At the left end of a drone's camera yoke, this block carries one tilt bearing and a circuit board. Take as datum the point of its inner face at half height, 24 mm ahead of the cover's rear end, with x forward, z up and depth outward. The yoke, a bar 12 mm high and 15 mm thick, ends at x -13, its axis at depth 12.5. A duct 7 mm wide in it brings the board's leads, and its outer face has two M2 threads at x -17.5, z ±2.3. The tilt axis is at x 10, z -9, in a flanged 8 × 12 × 3.5 mm bearing put in from the inner face; a 3 mm stop pin circles it at 9.5 mm radius, ±100° from upright, reaching depth 2.3. The board seats at depth 8.8 with screws at (-7.5, -9.2) and (7, 11). A 5 mm cable leaves downward at x 17, depth 6.3, and is clamped by the cover. That cover, 51 × 36 × 30 mm outside, takes screws outside at x 0, z 10.5 and -1.7; on top at x -2, depth 12; and in front at z ±3.5, depth 25. Landings load the bearing with 30 N; 250 a year.

Many small seats at different depths, on one piece, 250 times a year: that suits sintered PA12. Only the bearing's seat needs more accuracy, and is reamed to 12.03 mm.

The base is a 2 mm plate, thickened to 3.5 mm in a 27 mm boss round the bearing. In that boss lies the stop's arc groove, 3.6 mm wide and 2.7 mm deep, which the pin enters by 2.3 mm. The pin meets its ends just beyond 100°.

A box-shaped socket takes 8.4 mm of the yoke, with 0.2 mm above and below it and 0.4 mm on its inner side for glue. Two M2 screws through its outer wall draw the yoke against that wall.

Two bosses carry the board at 8.8 mm. Posts and a rib rise to meet the cover's screws, with 1.7 mm pilot holes. At the cable's exit a solid jaw stands 4 mm high. The cable's underside would lie at 3.8 mm, so the cover can squeeze it there.

The part in CadQuery (millimetres):

```python
"""Left pivot block. It carries the payload board. From the brief's datum, x points forward, y down and z outward, as the depth."""

import math

import cadquery as cq

LEFT = 1
BOND = 0.4
PIVOT_X = 118
TILT_AHEAD = 10
TILT_BELOW = 9
TILT_RANGE = 100
STOP_R = 9.5
STOP_D = 3
SERVO_EAR_Z = 6
SERVO_EAR_T = 1.2
YOKE_LINE = [(105, -88.5), (70, -88.5), (31.5, -53), (31.5, 53), (70, 88.5), (105, 88.5)]
YOKE_W = 15
YOKE_H = 12
DUCT_W = 7
PIVOT_Y, PIVOT_W, COVER_WALL = 76, 30, 1.1
PIVOT_SIDE = [(-24, 5), (-21, 15), (-6, 18), (13, 18), (24, 15.5), (27, 6)]  # upper half
PIVOT_SCREWS, PIVOT_TOP_SCREW = (10.5, -1.7), (-2, 12)  # heights of the two on the outer face; x and depth of the one on top
PIVOT_FRONT_SCREWS, PIVOT_RIB = (3.5, 25), 21  # on the left cover: height either way and depth; x of the rib that they bite into
PIVOT_LOCKS = [(-17.5, -2.3), (-17.5, 2.3)]  # screws into the yoke
PIVOT_WALL, PIVOT_BOSS_D, PIVOT_BOSS_H, PIVOT_SERVO_Z, PIVOT_SEAT, STOP_GROOVE = 2, 27, 3.5, 4, 12.03, 2.7
PAYLOAD_SCREWS = [(-7.5, 9.2), (7, -11)]
LOOP_D, LOOP_GRIP, OUTLET = 5, 0.4, (17, 6.3, 13.5)  # the camera's cable, and how much its clamp squeezes it; x, depth and inner end of that clamp
M2_FREE = 2.2
TAPPING_PILOT = 1.7
TAPPING_DEEP = 6.2
PIVOT_EAR_Z = PIVOT_SERVO_Z + SERVO_EAR_Z - SERVO_EAR_T
UP = (True, True, False)


def both_halves(points):
    """An outline that is symmetric about its first axis."""
    return points + [(u, -v) for u, v in reversed(points)]


def inside(height):
    """A slab that fits inside the cover."""
    inset = COVER_WALL + 0.2
    slab = cq.Workplane().polyline(both_halves(PIVOT_SIDE)).close().offset2D(-inset).extrude(height)
    return slab.edges("|Z").fillet(1.5 - inset)


def pivot_top_seat(side):
    """On a cover's outside, z outward. In the pivots' own frames y points up on the right and down on the left."""
    return cq.Plane((PIVOT_TOP_SCREW[0], -side * PIVOT_SIDE[2][1], PIVOT_TOP_SCREW[1]), (1, 0, 0), (0, -side, 0))


def pivot_seats(side):
    """Of a cover's screws: two on its outer face, one on top and, on the left, two in front."""
    front = [cq.Plane((PIVOT_SIDE[-1][0], way * PIVOT_FRONT_SCREWS[0], PIVOT_FRONT_SCREWS[1]), (0, 1, 0), (1, 0, 0)) for way in (1, -1)]
    outer = [cq.Plane((0, -side * up, PIVOT_W), (1, 0, 0), (0, 0, 1)) for up in PIVOT_SCREWS]
    return [*outer, pivot_top_seat(side), *front * (side == LEFT)]


side = LEFT
bosses = PAYLOAD_SCREWS

arm_z = YOKE_LINE[-1][1] - PIVOT_Y
arm_x = YOKE_LINE[-1][0] - PIVOT_X
axis, top = (TILT_AHEAD, side * TILT_BELOW), PIVOT_SIDE[2][1] - COVER_WALL - 0.2

servo_boss = cq.Workplane().moveTo(*axis).circle(PIVOT_BOSS_D / 2).extrude(PIVOT_BOSS_H).intersect(inside(PIVOT_BOSS_H))

# socket for the yoke
socket = cq.Workplane(origin=(arm_x + 1.2 - 9.6 / 2, 0, 0)).box(9.6, YOKE_H + 3.6, arm_z + YOKE_W / 2 + 2, centered=UP)

top_boss = cq.Workplane(origin=(PIVOT_TOP_SCREW[0] + 0.5, -side * (PIVOT_SCREWS[0] + top) / 2, 0)).box(
    6, top - PIVOT_SCREWS[0], PIVOT_TOP_SCREW[1] + 3, centered=UP
)

# rib for the front screws
rib_h = PIVOT_FRONT_SCREWS[1] + 3
rib = (
    cq.Workplane()
    .moveTo(PIVOT_RIB * 1.5, 0)
    .rect(PIVOT_RIB, 2 * PIVOT_SIDE[-1][1])
    .extrude(rib_h)
    .intersect(inside(rib_h))
)

# fixed jaw of the cable's clamp
jaw = cq.Workplane(origin=(OUTLET[0], OUTLET[2], 0)).box(
    LOOP_D, PIVOT_SIDE[2][1] - 1 - OUTLET[2], OUTLET[1] - (LOOP_D - LOOP_GRIP) / 2, centered=(True, False, False)
)

block = (
    inside(PIVOT_WALL)
    .union(servo_boss)
    .union(socket)
    .union(cq.Workplane().pushPoints(bosses).circle(2.3).extrude(PIVOT_EAR_Z))
    .union(cq.Workplane().pushPoints([(0, -side * up) for up in PIVOT_SCREWS]).circle(2.4).extrude(PIVOT_W - COVER_WALL))
    .union(top_boss)
    .union(rib)
    .union(jaw)
)

# the screws draw the yoke against the outer wall
yoke_z = arm_z - BOND / 2
block = block.cut(cq.Workplane(origin=(arm_x - 12 / 2, 0, yoke_z)).box(12, YOKE_H + BOND, YOKE_W + BOND))
block = block.cut(cq.Workplane(origin=(arm_x + 1.2 / 2, 0, yoke_z)).box(1.2, YOKE_H, DUCT_W + 2))

block = block.cut(cq.Workplane().moveTo(*axis).circle(PIVOT_SEAT / 2).extrude(PIVOT_SERVO_Z))

# groove for the stop
outer_r, inner_r = STOP_R + (STOP_D + 0.6) / 2, STOP_R - (STOP_D + 0.6) / 2
end_x, end_y = math.sin(math.radians(TILT_RANGE)), -side * math.cos(math.radians(TILT_RANGE))
groove = (
    cq.Workplane(origin=(*axis, 0))
    .moveTo(-outer_r * end_x, outer_r * end_y)
    .threePointArc((0, -side * outer_r), (outer_r * end_x, outer_r * end_y))
    .tangentArcPoint((inner_r * end_x, inner_r * end_y), relative=False)
    .threePointArc((0, -side * inner_r), (-inner_r * end_x, inner_r * end_y))
    .tangentArcPoint((-outer_r * end_x, outer_r * end_y), relative=False)
    .close()
    .extrude(STOP_GROOVE)
)
block = block.cut(groove)

block = block.cut(
    cq.Workplane(origin=(0, 0, PIVOT_EAR_Z)).pushPoints(bosses).circle(TAPPING_PILOT / 2).extrude(-TAPPING_DEEP)
)
for seat in pivot_seats(side):
    block = block.cut(cq.Workplane(seat).workplane(offset=-COVER_WALL).circle(TAPPING_PILOT / 2).extrude(-TAPPING_DEEP))

block = block.cut(cq.Workplane(origin=(0, 0, arm_z)).pushPoints(PIVOT_LOCKS).circle(M2_FREE / 2).extrude(YOKE_W))

result = block
```
